Over a carrier's deck, a light hoop keeps air lines and cables in place. One of its legs, an 8 mm bar, has to swing 20 degrees from upright so that the hoop opens. Design the fixed half of that hinge.

The leg ends in a cross tube, 22 mm in diameter and 25 mm long, which turns on an 11.95 mm pin. The pin's middle lies 16 mm above a flat steel strip, 40 mm wide, to which your part belongs for good. The pin is turned 24 degrees from the strip's length. It is a stock pin with 39.2 mm between head and clip, and paint needs some of that.

The lines pull with 50 N in any direction, 341 mm above the pin. It lives outdoors, in mud and rain. One per carrier, 100 a year.

A fork holds the pin at both ends, and its slot is open to both sides, so the leg can swing. One a carrier is too few for a casting, so it is sawn from mild steel flat bar, milled and cross-drilled, and then welded to the strip.

The stock pin sets the length over the cheeks: 37.6 mm, with 1.6 mm left for paint. The slot is 25.8 mm wide for the 25 mm tube, which leaves 5.9 mm a cheek. It ends 4 mm above the foot, so the tube clears its floor by 1 mm.

The load is small. Along the pin, 50 N × 341 mm is 17 N m, or about 540 N up and down on the cheeks; in the 12.2 mm holes that bears 7.5 MPa.

The block is 28 mm wide and 30 high. Turned by 24 degrees, its foot spans 40.9 mm, so two corners overhang the strip by under 0.5 mm.

The part in build123d (millimetres):

```python
"""Hoop anchor. The fork in which the left half of the hoop is hinged."""

from build123d import *

EYE_PIN = 12
EYE_HOLE = EYE_PIN + 0.2
KNUCKLE_L = 25
ANCHOR, ANCHOR_SLOT, ANCHOR_PIN, ANCHOR_R = (28, 37.6, 30), (KNUCKLE_L + 0.8, 26), 16, 2  # ANCHOR_PIN is the height of the pin's middle above the foot


def block(w, l, z0, z1, at=((0, 0),), r=0, mode=Mode.ADD):
    for x, y in at:
        with BuildSketch(Plane.XY.offset(z0), mode=Mode.PRIVATE) as base:
            with Locations((x, y)):
                RectangleRounded(w, l, r) if r else Rectangle(w, l)
        extrude(base.sketch, z1 - z0, mode=mode)


(width, length, height), (slot, depth) = ANCHOR, ANCHOR_SLOT
with BuildPart() as p:
    block(width, length, 0, height)
    with BuildSketch(Plane.YZ):
        with Locations((0, height)):
            RectangleRounded(slot, 2 * depth, ANCHOR_R)
    extrude(amount=width, both=True, mode=Mode.SUBTRACT)
    with Locations((0, 0, ANCHOR_PIN)):
        Cylinder(EYE_HOLE / 2, length, rotation=(90, 0, 0), mode=Mode.SUBTRACT)

result = p.part
```
